In the wheel gearbox of a robot vacuum this double gear is the last step before the output wheel, and 1,000,000 are needed a year. It turns on a fixed 2 mm steel pin between faces 5.15 and 13.95 mm from the motor's mounting face; an acetal pinion (module 0.7, 12 teeth, profile shift +0.3, at 5 to 8.3 mm) drives it from 17.5 mm away, and it drives an acetal wheel (module 0.7, 46 teeth, shift -0.3, at 8.7 to 13.7 mm) 20.3 mm away. The output turns at 80 rpm with 0.23 N m, 0.6 N m at peak.

The centre distances fix the teeth: 2 × 17.5/0.7 − 12 = 38 on the wheel, and 2 × 20.3/0.7 − 46 = 12 on the pinion. Both neighbours are acetal, so this gear is PA6; unlike plastics wear less against each other. Moulding it in one piece leaves no joint to slip.

At peak the pinion carries 0.6 × 12/46 = 0.157 N m, or 37 N at its 4.2 mm pitch radius. Over 5 mm of contact, with a form factor near 0.3, that is about 35 MPa at the root, acceptable for short peaks. Steady running gives 14 MPa.

A 12-tooth pinion would be undercut without a shift of at least (17 − 12)/17 = 0.29, so it gets +0.3. The wheel gets −0.3 to suit its driver. The wheel is 2.9 mm wide, the pinion 5.4 mm. The bore is 2.15 mm and opens slightly toward the pinion's end, for release from the core.

CAD program (FreeCAD, mm):

```python
"""Wheel second gear."""

import FreeCAD as App
import Part
from FreeCAD import Vector
from math import acos, cos, degrees, pi, radians, sin, tan

DRAFT = 0.6
PRESSURE_ANGLE, SHIFT, BACKLASH = 20, 0.3, 0.1
GEAR_BORE = 2.15


def polar(r, angle, z=0):
    return Vector(r * cos(radians(angle)), r * sin(radians(angle)), z)


def teeth(module, count, shift, z):
    """An involute gear with a tooth on +x."""
    angle, pitch = radians(PRESSURE_ANGLE), module * count / 2
    base, tip, root = pitch * cos(angle), pitch + module * (1 + shift), pitch - module * (1.25 - shift)
    foot = max(base, root)
    flank = [(r, degrees((pi / 2 + 2 * shift * tan(angle) - BACKLASH) / count + tan(angle) - angle - tan(acos(base / r)) + acos(base / r)))
             for r in (foot, (foot + tip) / 2, tip)]
    half_foot = flank[0][1]
    edges = []
    for a in (360 * k / count for k in range(count)):
        rise = [polar(r, a - half, z) for r, half in flank]
        fall = [polar(r, a + half, z) for r, half in reversed(flank)]
        start, end = polar(root, a - half_foot, z), polar(root, a + half_foot, z)
        if foot > root:
            edges.append(Part.LineSegment(start, rise[0]).toShape())
        edges.append(Part.Arc(*rise).toShape())
        edges.append(Part.LineSegment(rise[-1], fall[0]).toShape())
        edges.append(Part.Arc(*fall).toShape())
        if foot > root:
            edges.append(Part.LineSegment(fall[-1], end).toShape())
        edges.append(Part.LineSegment(end, polar(root, a + 360 / count - half_foot, z)).toShape())
    return Part.Face(Part.Wire(edges))


module, wheel, pinion = 0.7, 38, 12
low, step, high = 5.4, 8.3, 13.7

gear = teeth(module, wheel, -SHIFT, low).extrude(Vector(0, 0, step - low))
gear = gear.fuse(teeth(module, pinion, SHIFT, step).extrude(Vector(0, 0, high - step))).removeSplitter()

# the bore widens upwards by its draft
bore = Part.makeCone(GEAR_BORE / 2, GEAR_BORE / 2 + (high - low) * tan(radians(DRAFT)), high - low, Vector(0, 0, low))
gear = gear.cut(bore)

result = gear
Part.show(result)
```
